Design the outer skin of an aircraft's left cabin door, as seen from ahead, 200 a year. Take the doorway's lower front corner as datum. The opening is 1,005 mm long and 940 mm high, and its front edge slopes back from 505 mm up to meet the top 175 mm aft. The cabin side is upright to 414 mm, then leans in by 8.5° through a 1,500 mm radius; its two flats, drawn on, would meet at 525 mm. The skin lies 3 mm outside it and must cover a seal that reaches 13 mm beyond the opening, but 8 mm along the top. Inside, a rail is welded on 35 to 60 mm up, a rib 895 mm aft, and a post, tapped for the hinge screws, 17 to 27 mm aft and 35 to 400 mm up. Hinge screws, M5, stand 22 mm aft at 65, 105, 315 and 355 mm up. A 20 mm latch body sits 965 mm aft and 275 mm up. A window pane is glued on outside and needs at least 15 mm of lap.

The skin is one 2 mm sheet of 5052-H32, cut flat by laser and rolled to the cabin's curve. It bends in one direction only, so 200 a year need no press tool.

It overlaps the doorway by 18 mm at the bottom and the upright edges. Up the slope this falls a little, and along the top it is 13 mm, because the skin's outline is laid along the leaning side while the doorway is cut level. The seal follows the skin's outline, so it is covered with 5 mm to spare all round. The window opening is 780 mm long and 750 mm high, with its front corner sloped to follow the door. It stays 75 mm above the rail and about 47 mm ahead of the rib, so both weld to full sheet. The pane laps the opening by 18 mm.

The sheet left round the window is widest below and behind, where rail, rib and latch need it. The hinge holes are 5.5 mm for M5, and the latch hole is 20.5 mm. Edges are broken 0.2 mm on both faces, since people grip them.

CAD program (build123d, mm):

```python
"""Skin of the left door, in the aircraft's axes: x to the right as seen from ahead, y aft, z up.

The brief's datum, the doorway's lower front corner, lies at x = -620, y = -640, z = 975.
"""

import math
from collections import namedtuple
from functools import cache
from build123d import *

SIDES = (1, -1)
BELLY = 800
HALF_WIDTH = 620
WAIST = 1500
TUMBLEHOME = 8.5
WAIST_R = 1500
PEAK = (-470, 2220)
PLATE = 2
EDGE_BREAK = 0.2  # on both faces of the panels whose cut edges a hand meets
DOORWAY = [(-640, 975, 60), (365, 975, 60), (365, 1915, 60), (-465, 1915, 90), (-640, 1480, 200)]
WINDOW = [(-575, 1110, 50), (205, 1110, 50), (205, 1860, 50), (-395, 1860, 70), (-575, 1412, 150)]
DOOR_LAP = 18
HINGE_Z = (1060, 1310)
SEAL = 3
DOOR_POST_Y = -618
LATCH_AT = (325, 1250)
Hole = namedtuple("Hole", "at along d depth kind", defaults=[""])  # kind: "tap" or "ream", and "blind"
PITCH = {3: 0.5, 4: 0.7, 5: 0.8, 6: 1, 8: 1.25, 10: 1.5, 12: 1.75, 16: 2}
X, Y, Z = Vector(1, 0, 0), Vector(0, 1, 0), Vector(0, 0, 1)
CUT = Mode.SUBTRACT
POINT = 0.3  # height of a drill's point, in diameters


def sin(a):
    return math.sin(math.radians(a))


def tan(a):
    return math.tan(math.radians(a))


def path(points, closed=False):
    """Lines through points (u, v), with an arc where a point has a radius as its third number."""
    spots, runs = [Vector(p[0], p[1]) for p in points], []
    for k, (p, b) in enumerate(zip(points, spots)):
        if len(p) < 3:
            runs.append([b])
            continue
        u, v = (spots[k - 1] - b).normalized(), (spots[(k + 1) % len(spots)] - b).normalized()
        half = u.get_angle(v) / 2
        runs.append([b + u * (p[2] / tan(half)), b + (u + v).normalized() * (p[2] / sin(half) - p[2]), b + v * (p[2] / tan(half))])
    edges = []
    for k, run in enumerate(runs):
        after = runs[(k + 1) % len(runs)][0]
        edges += [Edge.make_three_point_arc(*run)] if len(run) == 3 else []
        edges += [Edge.make_line(run[-1], after)] if (closed or k < len(runs) - 1) and (after - run[-1]).length > 1e-6 else []
    return Wire(edges)


def outline(points):
    return Face(path(points, True))


def inset(points, by, closed=False):
    """The same path, moved to its left."""
    spots, out = [Vector(p[0], p[1]) for p in points], []
    for k, (p, b) in enumerate(zip(points, spots)):
        u, v = b - spots[k - 1], spots[(k + 1) % len(spots)] - b
        u, v = (v, v) if k == 0 and not closed else (u, u) if k == len(spots) - 1 and not closed else (u, v)
        m, n = Z.cross(u).normalized(), Z.cross(v).normalized()
        q = b + (m + n) * (by / (1 + m.dot(n)))
        out.append((q.X, q.Y, *(r - by * math.copysign(1, u.cross(v).Z) for r in p[2:])))
    return out


def strip(points, thickness):
    """The section of a bent sheet that lies left of the path."""
    return outline(points + inset(points, thickness)[::-1])


def prism(face, plane, start, end, mode=Mode.ADD):
    return extrude(plane.offset(start) * face, end - start, dir=plane.z_dir, mode=mode)


def pilot(hole):
    """Diameter and depth of the drill that goes ahead of a tap or reamer."""
    if "tap" in hole.kind:
        return round(hole.d - PITCH[hole.d] + 0.001, 1), hole.depth + 3 * PITCH[hole.d]
    return (math.ceil(2 * hole.d - 1) / 2 if hole.d > 13 else hole.d - 0.2, hole.depth) if "ream" in hole.kind else (hole.d, hole.depth)


def drilled(holes):
    tools = []
    for hole in holes:
        r, (core, deep) = hole.d / 2, pilot(hole)
        profile = [(0, -1), (r, -1), (r, hole.depth + 0.5), (0, hole.depth + 0.5)]
        if "blind" in hole.kind:
            step = [(core / 2, hole.depth), (core / 2, deep)] if core < hole.d else []
            profile = [(0, -1), (r, -1), (r, hole.depth), *step, (0, deep + POINT * core)]
        tools.append(Plane(hole.at, z_dir=hole.along) * Solid.revolve(Plane.XZ * outline(profile), 360, Axis.Z))
    add(tools, mode=CUT)


def cut_edges(sheet, thickness):
    """The square edges round both faces of a cut sheet."""
    faces = [(face, set(face.edges())) for face in sheet.faces()]

    def square(edge):
        normals = [face.normal_at(edge @ 0.5) for face, rim in faces if edge in rim]
        return normals[0].get_angle(normals[-1]) > 30

    return [edge for edge in sheet.edges() if square(edge) and not math.isclose(edge.length, thickness, rel_tol=0.1)]


def facing(at, out):
    return Plane(at, z_dir=out).location


def spot(place, *at):
    return (place * Pos(*at)).position


def way(place, along):
    return spot(place, along) - place.position


def holes_under(screws, start, d, depth, kind="", place=Location()):
    """The holes, in a piece's own frame, that begin so far under the heads of these screws."""
    own = [place.inverse() * screw for screw in screws]
    return [Hole(spot(at, 0, 0, -start), way(at, -Z), d, depth, kind) for at in own]


def side_x(z):
    return HALF_WIDTH - max(z - WAIST, 0) * tan(TUMBLEHOME)


DOOR_X = HALF_WIDTH + SEAL  # inner face of a door's skin
LATCHES = [Plane((s * (DOOR_X + PLATE), *LATCH_AT), Y, X * s).location for s in SIDES]
DOOR_SCREWS = [facing((s * (DOOR_X + PLATE + 4), DOOR_POST_Y, z + d * 20), X * s) for s in SIDES for z in HINGE_Z for d in SIDES]
FRONT_VIEW = [(HALF_WIDTH, BELLY), (HALF_WIDTH, WAIST, WAIST_R), (side_x(PEAK[1] + 50), PEAK[1] + 50)]
FAR = 3000


def other_hand(piece, plane=Plane.YZ):
    with BuildPart() as part:
        mirror(piece, plane)
    return part.part


def door_layer(out, thickness, edge, opening=None, edge_break=0):
    """A sheet that follows the cabin's side, so far outside it."""
    face = outline(edge) - outline(opening) if opening else outline(edge)
    skin = prism(strip(inset(FRONT_VIEW, -out), -thickness), Plane.XZ, -FAR, FAR, Mode.PRIVATE)
    upright, mitre, leaning = (Pos(HALF_WIDTH, 0, WAIST) * Rot(0, -share * TUMBLEHOME, 0) * Pos(0, 0, -WAIST) for share in (0, 0.5, 1))
    for at, keep in ((upright, Keep.BOTTOM), (leaning, Keep.TOP)):
        layer = (skin & prism(face, Plane(at * Plane.YZ.location), -100, 100, Mode.PRIVATE)).solid()
        if edge_break:
            layer = layer.chamfer(edge_break, None, cut_edges(layer, thickness))
        add(layer.split(Plane(mitre * Pos(0, 0, WAIST)), keep))


@cache
def make_right_door(edge_break=EDGE_BREAK):
    with BuildPart() as part:
        door_layer(SEAL, PLATE, inset(DOORWAY, -DOOR_LAP, True), WINDOW, edge_break)
        drilled(holes_under(DOOR_SCREWS[:4], 4, 5.5, PLATE) + holes_under(LATCHES[:1], 0, 20.5, PLATE))
    return part.part


@cache
def make_left_door(edge_break=EDGE_BREAK):
    return other_hand(make_right_door(edge_break))


result = make_left_door()
```
